An ultrasonic module has to look out through a robot's plastic wall at five places, which makes 500 mounts a year. Measured inward from the wall's outer face and sideways from the middle of the pair, the wall is 4 mm thick with two 19.4 mm holes at ±10.5 mm, and at two places, on the robot's front corners, is flat until about 3 mm short of the middle and then curves with an inside radius of about 56 mm; there the pair is turned 6° from the flat, toward the corner. The module weighs 10 g and has a 46 × 26 mm board with two 16 mm cans, 13.5 mm long, at the same spacing, whose ends should lie 1 mm inside the outer face, and holes for 2.2 mm screws 9 mm above and below the middle; it must be replaceable from inside.

The wall may be flat or curved, yet the cans must always end at the same depth. Two sleeves of 19 mm therefore stand in the wall's holes, and a 3 mm rib between them stops on the inside of the wall, with 0.1 mm left for adhesive. The plate behind stays 5.5 mm off the wall. Over 46 mm a 56 mm radius curves by 4.9 mm, so the plate's ends never touch.

The sleeves are bored to 16.6 mm, which leaves 1.2 mm of wall. On a flat wall they stand 1 mm proud outside. At the corners, whose outside radius is 60 mm, the wall falls away by up to 2.3 mm at their outer edges, 20 mm from the middle, so they stand up to 3.3 mm proud there. The cans end 1 mm inside the wall's face at the middle of the pair, but at the corners their outer edges lie up to 0.9 mm outside it. Everywhere the cans sit 2 mm deep in the sleeves and are shielded from knocks.

The plate is 5 mm thick and has two 1.8 mm pilot holes for thread-forming screws, so the module comes off while the mount stays bonded. Thin sleeves, a rib and a plate in one small part suit powder printing in PA12, which needs no tool.

The part in build123d (millimetres):

```python
"""Sonar holder. Its sleeves stand in the wall's holes, and the rib between them stops on the wall."""

from build123d import *

SIDES = (-1, 1)
BODY_WALL = 4
SONAR_EYES = 21
SONAR_CAN = 16
SONAR_SLEEVE = 19
PILOT = {2.2: 1.8, 2.9: 2.3}  # for thread-forming screws
SONAR_PLATE, SONAR_BACK, SONAR_SCREW, SONAR_RIB, GLUE = (46, 26, 5), 9.5, 9, 3, 0.1


def pierce(plane, points, diameter, depth, above=2):
    """Holes square to a plane, from a little above it to depth below it, in the part being built."""
    with Locations(plane), Locations(*[(x, y, above) for x, y in points]):
        Cylinder(diameter / 2, depth + above, align=(Align.CENTER, Align.CENTER, Align.MAX), mode=Mode.SUBTRACT)


EDGE = 0.3

eyes = [(side * SONAR_EYES / 2, 0) for side in SIDES]
with BuildPart() as holder:
    with BuildSketch(Plane.XY.offset(-SONAR_BACK)):
        RectangleRounded(*SONAR_PLATE[:2], 5)
    extrude(amount=-SONAR_PLATE[2])
    with BuildSketch(Plane.XY.offset(-SONAR_BACK)):
        with Locations(*eyes):
            Circle(SONAR_SLEEVE / 2)
    extrude(amount=SONAR_BACK + 1)
    chamfer(holder.edges().group_by(Axis.Z)[-1], EDGE)
    with BuildSketch(Plane.XY.offset(-SONAR_BACK)):
        Rectangle(SONAR_RIB, SONAR_SLEEVE - 5)
    extrude(amount=SONAR_BACK - BODY_WALL - GLUE)
    pierce(Plane.XY, eyes, SONAR_CAN + 0.6, SONAR_BACK + SONAR_PLATE[2])
    pierce(Plane.XY.offset(-SONAR_BACK), [(0, side * SONAR_SCREW) for side in SIDES], PILOT[2.2], SONAR_PLATE[2], above=0)

result = holder.part
```
